The lowest piece of a lamp's folding pole joins a tube to the hinge in the base. Heights are from the pivot, up the pole.

- Hinge: M6 bolt between two cheeks, 31.8 mm apart at the pivot and 32.6 mm at the deck, 48 mm up. A rubber washer, 28 mm across, 10 mm bore and 1 mm thick, goes on each side and must stay centred.
- Behind the pivot a wall at 15.2 mm stops the pole upright; the floor is 17 mm below.
- Tube: 26 mm outside, foot at 6 mm, with a 3.2 mm cross hole at 10.5 mm for a 3 x 30 mm pin parallel to the pivot.
- A locking sleeve screws on between 52 and 60 mm: internal thread 35 mm over its roots, 33.4 mm at its crests, 2 mm pitch. It pulls with up to 370 N.
- Bending moment: 4 N m.
- 50,000 a year.

Hinge, tube seat and thread all meet in this piece, and 4 N m passes through it, so I choose glass-filled nylon, PA6-GF30. The mould parts along the pole's axis. Its halves then form the outside thread without unscrewing, and a side core forms the bore.

The lug is 30 mm wide and 15 mm in radius, which leaves 0.2 mm to the wall behind it. It is cored from both sides down to a 3 mm web, to avoid a thick lump round the bolt. A 10 mm spigot, 0.5 mm high, centres each washer and stays below its 1 mm thickness.

The bore needs draft, which alone would leave the tube loose at the mouth. Twelve ribs therefore keep a straight 26 mm seat from 6 to 58 mm. The thread stands 0.8 mm high on a 33.2 mm core, 34.8 mm over its crests, 0.2 mm under the sleeve's roots. The pin fills the lug's width, and the washers shut it in.

The model, in FreeCAD:

```python
"""Pole socket."""

from math import radians, tan
import FreeCAD as App
import Part
from FreeCAD import Vector

WALL, RIB = 2.5, 1.5
CLEAR = {2.2: 2.5, 2.9: 3.5, 4: 4.2, 4.2: 5, 5: 5.2, 6: 6.3}  # holes that screws pass through
PITCH = 2
TOOTH = 0.9
PLATFORM_Z = 83
PIVOT_Z = 35
PIVOT_HOLE = CLEAR[6]
FRICTION_T, FOLD_DISC = 1, (10, 28)  # rubber washers of the base hinge, squeezed by 0.12; bore and diameter
LUG, DECK = 30, PLATFORM_Z - PIVOT_Z
SOCKET_RIBS = 12
LOCK_THREAD, LOCK_DEPTH, LOCK_FROM, LOCK_TO = 34.8, 0.8, DECK + 4, DECK + 12
TUBE_D = (26, 24, 22, 20, 18, 16, 14, 12)  # the pole's tubes, one inside another; the widest stands in this piece
SEAT_Z = 6
PIN_HOLE = 3.2
PIN_Z = 10.5

O, X, Z = Vector(0, 0, 0), Vector(1, 0, 0), Vector(0, 0, 1)


def slope(angle):
    return tan(radians(angle))


def thread(d, depth, z):
    """One turn of a moulded 60 degree thread that rises from the height z. It stands depth off the diameter d."""
    rise = depth + 0.3
    tip = d / 2 + depth
    root = tip - rise
    wide = (TOOTH + (2 * rise - depth) * slope(30)) / 2
    narrow = wide - rise * slope(30)
    helix = Part.makeHelix(PITCH, PITCH, d / 2)
    helix.translate(Vector(0, 0, z))
    profile = Part.makePolygon([
        Vector(root, 0, z - wide),
        Vector(tip, 0, z - narrow),
        Vector(tip, 0, z + narrow),
        Vector(root, 0, z + wide),
        Vector(root, 0, z - wide),
    ])
    return Part.Wire(helix.Edges).makePipeShell([profile], True, True)


def socket_bore():
    """Drafted, with ribs that centre the widest tube"""
    rib = Part.makeBox(2, RIB, LOCK_TO - 2 - SEAT_Z, Vector(TUBE_D[0] / 2, -RIB / 2, SEAT_Z))
    ribs = [rib.rotated(O, Z, k * 360 / SOCKET_RIBS) for k in range(SOCKET_RIBS)]
    r = (TUBE_D[0] + 0.2) / 2
    height = LOCK_TO - SEAT_Z
    return Part.makeCone(r, r + height * slope(0.5), height, Vector(0, 0, SEAT_Z)).cut(ribs)


# The lug on the +x side: a drafted block on a half round end
r = LUG / 2
draft = LUG / 2 * slope(0.6)
block = Part.makeWedge(
    -r, 0, 0, 0, -r + draft,
    r, LUG / 2, DECK - 6, DECK - 6 - draft, r - draft,
).rotated(O, Z, -90)
half = Part.makePolygon([O, Vector(0, r, 0), Vector(LUG / 2, r - draft, 0), Vector(LUG / 2, 0, 0), O])
lug = block.fuse(Part.Face(half).revolve(O, Vector(-1, 0, 0), 180)).removeSplitter()

coring_depth = LUG / 2 - RIB
draft = coring_depth * slope(1)
inner = Vector(RIB, 0, 0)
below = Part.makePolygon([
    Vector(RIB, -LUG, 3 - draft),
    Vector(LUG / 2, -LUG, 3),
    Vector(LUG / 2, -LUG, -LUG),
    Vector(RIB, -LUG, -LUG),
    Vector(RIB, -LUG, 3 - draft),
])
coring = (
    Part.makeCone(LUG / 2 - WALL - draft, LUG / 2 - WALL, coring_depth, inner, X)
    .cut(Part.makeCone(6.5 + draft, 6.5, coring_depth, inner, X))
    .common(Part.Face(below).extrude(Vector(0, 2 * LUG, 0)))
)

draft = (LUG / 2 - 11) * slope(1)
slot = Part.makeWedge(
    -2.5 / 2 + draft, 11, 23 - 33 / 2 + draft, 23 - 33 / 2, -2.5 / 2,
    2.5 / 2 - draft, LUG / 2, 23 + 33 / 2 - draft, 23 + 33 / 2, 2.5 / 2,
).rotated(O, Z, -90)
slots = slot.translated(Vector(0, -(LUG - 6.5) / 2, 0)).fuse(slot.translated(Vector(0, (LUG - 6.5) / 2, 0)))

r = (LUG - 0.4) / 2
height = LOCK_FROM - 14
body = (
    Part.makeCone(r, r + height * slope(2.5), height, Vector(0, 0, 14))
    .common(Part.makeBox(LUG, LUG + 3.6, LOCK_FROM, Vector(-LUG / 2, -2 - (LUG + 3.6) / 2, 0)))
    .fuse(lug)
    .fuse(lug.mirror(O, X))
    .removeSplitter()
)
for tool in (coring, slots):
    body = body.cut(tool).cut(tool.mirror(O, X))

# centres a friction washer
body = body.fuse(
    Part.makeCylinder(FOLD_DISC[0] / 2, LUG + FRICTION_T, Vector(-(LUG + FRICTION_T) / 2, 0, 0), X)
).removeSplitter()

core_d = LOCK_THREAD - 2 * LOCK_DEPTH
# turned so that its seam stays clear of the thread's ends
core = Part.makeCylinder(core_d / 2, LOCK_TO - LOCK_FROM, Vector(0, 0, LOCK_FROM)).rotated(O, Z, 90)
body = body.fuse(core)
turn = thread(core_d, LOCK_DEPTH, LOCK_FROM + 1)
for k in range(3):
    body = body.fuse(turn.translated(Vector(0, 0, k * PITCH)))

body = body.cut(socket_bore())

r = (PIVOT_HOLE - 0.15) / 2
pivot = Part.makeCone(r, r + LUG * slope(0.6), LUG, O, X)
pin = Part.makeCylinder(PIN_HOLE / 2, 2 * LUG, Vector(-LUG, 0, PIN_Z), X)

result = body.cut(pivot).cut(pivot.mirror(O, X)).cut(pin)
Part.show(result)
```
